Background: a chair's backrest folds forward on a pivot at each side. A boss on the armrest frame carries each pivot and keeps the backrest at its distance.

Distances run inward from the frame's inner face:
- A steel pin through the frame stands out 12.8 mm. It is 13.97 mm in diameter with an M8 thread in its end.
- The backrest's side plate lies from 31 to 40 mm. It holds a plain bush of 15 mm bore, whose 1 mm flange faces the frame.
- An M8 screw, 45 mm long, with a washer of 24 mm outside diameter closes the pivot.
- The backrest must swing freely by hand, with little side play.
- A user hanging from the backrest's overhead arms loads each pivot with about 0.83 kN across its axis.
- 400 a year.

This is a round spacer with a bearing journal, so I turn it from 6061-T6 bar.

The body is 22 mm in diameter and 29.8 mm long. With the bush's 1 mm flange that makes 30.8 of the 31 mm available, so the side plate turns without rubbing. The journal is 14.96 mm for the 15 mm bush and 10.8 mm long, 0.8 more than plate and flange. The washer therefore clamps on the journal's end and not on the backrest.

From the frame side a 14 mm bore, 13 mm deep, fits over the pin and centres the boss. Beyond it an 8.4 mm hole passes the screw, which pulls the boss against the frame.

The load acts about 35 mm from the frame: 29 N m on a 22/14 mm ring is 33 MPa, even without the steel pin's help.

The model, in FreeCAD:

```python
"""Back boss. z runs inward from the armrest frame; the steel pin through the frame centres it."""

import FreeCAD as App
import Part
from FreeCAD import Vector

PLATE_T = 9
HEAVY_T = 12
LEAD_IN = 0.5
Y_RAIL = 213  # from the chair's middle to the inner face of the backrest's side plate
Y_BEAM, BEAM_T = 240, 25
Y_OUT = Y_BEAM + BEAM_T  # from the chair's middle to the outer face of the armrest frame
Y_CARRIAGE = Y_OUT - HEAVY_T
Y_RAIL_OUT = Y_RAIL + PLATE_T
BOSS_D, BACK_JOURNAL = 22, 15
PIVOT_SPIGOT = 14


def profile(*corners):
    """The half section (radius, z) of a round piece, for revolving about Z."""
    points = [Vector(x, 0, z) for x, z in corners]
    return Part.Face(Part.makePolygon(points + points[:1]))


BOSS_L = Y_CARRIAGE - Y_RAIL_OUT - 1.2
JOURNAL_L = PLATE_T + 1.8
BOSS_HOLE = 8.4
BOSS_BORE_L = 13
RUNNING = 0.04  # off the shaft, in plain bushes

r, j, end, c = BOSS_D / 2, (BACK_JOURNAL - RUNNING) / 2, BOSS_L + JOURNAL_L, LEAD_IN
boss = profile((PIVOT_SPIGOT / 2 + c, 0), (r - c, 0), (r, c), (r, BOSS_L - c), (r - c, BOSS_L), (j, BOSS_L), (j, end - c), (j - c, end),
               (BOSS_HOLE / 2, end), (BOSS_HOLE / 2, BOSS_BORE_L), (PIVOT_SPIGOT / 2, BOSS_BORE_L), (PIVOT_SPIGOT / 2, c)
               ).revolve(Vector(0, 0, 0), Vector(0, 0, 1), 360)

result = boss
Part.show(result)
```
